- Face seal under the main valve of an air nailer. It closes the top of the cylinder between shots.
- Datum: valve axis; z 0 is the sealing plane, z up into the valve.
- Valve (aluminium): a centre land at z 0 out to radius 24; beyond it a flat at z 2 out to radius 32.4. The land is undercut to radius 22.5 between z 0.9 and z 2.
- Cylinder rim below: flat from radius 25.5 to 28.
- Closing force: about 1.7 kN at 8.3 bar, after a 4.6 mm drop at every shot.
- Air rushes outside-in across the seal when the valve opens. Oiled air, 0 to 40 °C.
- 8,000 a year.

The rim has 420 mm², so 1.7 kN presses on the seal with about 4 MPa. Soft rubber would be squeezed out, so this is hard nitrile, which also stands the oil.

A loose ring would be dragged inward by the rush of air each time the valve opens. I therefore vulcanise the rubber onto the valve itself and let it fill the undercut: a foot 1.5 mm wide and 1.1 mm high lies behind the metal land and holds even if the bond tires.

The face is 2 mm thick and flush with the land. It runs from radius 24 to 30.2, so it overlaps the rim by 1.5 mm inside and 2.2 mm outside. The outer edge has a slight taper to leave the mould.

CAD program (CadQuery, mm):

```python
"""Seat seal. Hard nitrile, vulcanised onto the main valve and into its groove."""

import cadquery as cq

SEAT_T = 2
SEAT_RIM = [(30.2, 0), (30.3, SEAT_T)]
SEAT_KEY = [(24, 0), (24, SEAT_T - 1.1), (22.5, SEAT_T - 1.1), (22.5, SEAT_T)]

seal = (
    cq.Workplane("XZ")
    .polyline(SEAT_RIM + SEAT_KEY[::-1])
    .close()
    .revolve(360, (0, 0, 0), (0, 1, 0))
)

result = seal
```
